Two of these springs work side by side on one hinge pin and close a clip that holds a drive in its tray.

- Pin: 3 mm across. The springs' centres are 18 mm apart along it.
- One leg bears on a fixed ceiling, 7.0 mm from the pin's axis. The other bears on the clip's plate, 5.2 mm from the axis on the opposite side, between guides 1.7 mm apart.
- At rest the plate leans 14° from parallel with the ceiling. Pressing the clip turns it 23° and winds the spring further.
- Moment from each spring: at least 130 N mm at rest and at most 220 N mm fully pressed, so that a finger can work the clip.
- Indoor use in moving air, with long spells under load.
- Make 200,000 a year, two for each tray.

A moment that rises little over 23° calls for many turns and a large preload. The spring is of 1.2 stainless 301 wire. As fitted at rest, 69° wound, it has a mean diameter of 5.0, about 10.4 turns and legs 39° apart, and the model shows it so. It must be coiled to its free form: a mean diameter of 5.1, about 10.2 turns and legs 108° apart. Coiled as modelled, it would give no moment at rest.

The legs bend too, and count as (15.5 + 12.4) / (3π × 5) = 0.6 of a turn, which makes 11.0 in all. At rest the spring gives 190,000 × 1.2⁴ × 1.204 / (64 × 5 × 11.0) = 135 N mm. Fully pressed, at 92°, it gives 180 N mm. The nominal bending stress is then 32 × 180 / (π × 1.2³) = 1,060 MPa, which calls for hard-drawn spring wire.

The coil is 3.8 inside, which leaves 0.8 of play on the pin. It is about 14.2 long, so two fit at 18 centres. Its outside radius of 3.1 clears both bearing faces. The legs are about 15.5 and 12.4 long and reach those faces at shallow angles, 15° and 10°.

The model, in FreeCAD:

```python
"""Clip spring, drawn as fitted at rest and 69° wound, not as coiled."""

import FreeCAD as App
import Part
from FreeCAD import Vector
from math import cos, pi, radians, sin

T = 0.8
STEP_Z = 27
HINGE_Z = 19.2
CLIP_T = 1
CLIP_LEAN = 10
CLIP_BITE = 4
REST_LEAN = CLIP_LEAN + CLIP_BITE
PLATE_V = -5.7
CLIP_SPRING = dict(wire=1.2, radius=2.5, pitch=1.25, coils=10)
CLIP_LEGS = (15, 10)


def leg(reach, angle, wire, radius, **_):
    """The length at which a leg, at that angle to a wall, touches the wall."""
    return (reach - (radius + wire / 2) * cos(radians(angle))) / sin(radians(angle))


CLIP_SPRING_FORM = dict(CLIP_SPRING, turn=180 - sum(CLIP_LEGS) - REST_LEAN, first=leg(STEP_Z - T - HINGE_Z, CLIP_LEGS[0], **CLIP_SPRING),
                        last=leg(-PLATE_V - CLIP_T / 2, CLIP_LEGS[1], **CLIP_SPRING))


def torsion_spring(wire, radius, pitch, coils, turn, first, last):
    coil = Part.makeHelix(pitch, pitch * (coils + turn / 360), radius)
    section = Part.Circle(Vector(radius, 0, 0), Vector(0, 2 * pi * radius, pitch), wire / 2)
    spring = Part.Wire(coil).makePipeShell([Part.Wire(section.toShape())], True, True)
    start = min(spring.Faces, key=lambda face: face.CenterOfMass.z)
    end = max(spring.Faces, key=lambda face: face.CenterOfMass.z)
    end_dir = Vector(-sin(radians(turn)), cos(radians(turn)), 0)
    return (
        spring
        .fuse(start.extrude(Vector(0, -first, 0)))
        .fuse(end.extrude(end_dir * last))
    )


result = torsion_spring(**CLIP_SPRING_FORM)
Part.show(result)
```
